Eight posts in each robot hold its deck above the hull, so the year's need is 1,600.

Each stands on a 20 mm wide steel tube and carries a sheet roof with a 10 mm plate on top, 75 mm above the tube. The tube, roof and plate have holes for an M6 screw on one axis, which clamps the stack with about 6 kN. Just above the tube the post passes through a 21 mm square opening in a cover, where sealant fills the gap.

When the robot is lifted by its deck, four posts share 490 N. The space around them is open to rain and road dirt.

The clamping force decides the section, because lifting changes it by only 490 / 4 = 123 N a post. I use a 20 × 20 mm grooved aluminium profile in 6063-T6. It is as wide as the tube below and leaves 0.5 mm a side in the cover's opening.

Its centre bore is 6.8 mm, so the M6 screw runs straight through and the post needs no drilling. About 280 mm² of metal remains, and 6,000 / 280 = 21 MPa is low for this alloy.

The only cut is the saw's, at 75 mm. All posts must match in length, or the deck is strained when it is clamped. Bare 6063 stands up to rain, so they get no coating.

The four grooves, 6 mm wide, are the drawback: sealant has to be worked into them where the post passes the cover.

The model, in CadQuery:

```python
"""Post."""

import cadquery as cq

SKIN = 2
HULL_TOP = 343
TUBE = 20
DECK_Z = 345
DECK_RISE = 75
TOP_PLATE_Z = DECK_Z + DECK_RISE
POST_L = TOP_PLATE_Z - SKIN - HULL_TOP


def post_section():
    """20 x 20 grooved profile."""
    groove = cq.Sketch().rect(7, 6).vertices().fillet(1).reset()
    return (
        cq.Sketch()
        .rect(TUBE, TUBE)
        .vertices()
        .fillet(1.5)
        .reset()
        .circle(3.4, mode="s")
        .parray(TUBE / 2, 0, 360, 4)
        .face(groove, mode="s")
        .reset()
    )


def make_post():
    return cq.Workplane("XY").placeSketch(post_section()).extrude(POST_L)


result = make_post()
```
